- Job: carries one side of a 13.5 kg drop-in battery on a drone's side beam and holds the rail that steers it down.
- Datum: x from the battery's centre plane, z from the beam's top, y from the guide's middle.
- Beam: top face from x = 175 to 197, M4 rivet nuts at x = 189.25, y = ±28.
- Battery: side wall at x = 145; its shoulder reaches x = 173 and should rest at z = 4.
- Rail: 20 mm wide, 6 mm thick, in the battery's groove from x = 140 to 146; M4 threads at y = 0, z = -20 and -44.
- A turn lock with an M6 stud stands at x = 168, y = 0.
- A load cell's foot ends 49 mm ahead of the middle.
- Hard landing: 5 g.
- 800 needed yearly; left and right should be one part.

An angle does the whole job: a 4 mm flange over the beam for the shoulder, and a 3 mm web hanging beside the battery for the rail. Its section never changes, so I extrude it in 6063-T6, saw it to 96 mm and drill it in a jig.

At 5 g each side carries 331 N, centred about 15 mm inboard of the beam's edge. That bends the flange with 5.1 N m, or 20 MPa over 96 x 4 mm, well within the alloy.

The web starts at x = 146, 1 mm clear of the battery, and drops 56 mm to back the rail past its lower screw. All holes are symmetric about the middle, so the part turned end for end serves the other side. At 96 mm long it stops 1 mm short of the load cell.

CAD program (CadQuery, mm):

```python
"""Battery guide. Here x = 0 is the web's inner face, 146 mm out from the battery's centre plane; y and z are the brief's."""

import cadquery as cq

CLEAR = {3: 3.4, 4: 4.5, 5: 5.5, 6: 6.6, 8: 9}
SIDE_X = 197
SIDE_FLANGE = 22
CELL_SCREW_Y = 3.25
GUIDE_X = 146
GUIDE_LONG = 96
GUIDE_DROP = 56
GUIDE_SCREWS = [(SIDE_X - SIDE_FLANGE / 2 + CELL_SCREW_Y - GUIDE_X, y) for y in (-28, 28)]
RAIL_SCREWS = (-20, -44)
BATTERY_LOCK_X = 22


def guide_section():
    return [(0, -GUIDE_DROP), (3, -GUIDE_DROP), (3, 0), (SIDE_X - GUIDE_X - 4, 0), (SIDE_X - GUIDE_X - 4, 4), (0, 4)]


guide = (
    cq.Workplane("XZ")
    .polyline(guide_section())
    .close()
    .extrude(GUIDE_LONG / 2, both=True)
    .edges("|Y and (<Z or >X)")
    .fillet(1)
    .edges(cq.selectors.NearestToPointSelector((3, 0, 0)))
    .fillet(2)
    .edges("|Y and <X and >Z")
    .fillet(3)
)

guide = (
    guide
    .cut(cq.Workplane("XY").pushPoints(GUIDE_SCREWS).circle(CLEAR[4] / 2).extrude(4))
    .cut(cq.Workplane("XY").center(BATTERY_LOCK_X, 0).circle(CLEAR[6] / 2).extrude(4))
    .cut(cq.Workplane("YZ").pushPoints([(0, z) for z in RAIL_SCREWS]).circle(CLEAR[4] / 2).extrude(3))
)

result = guide
```
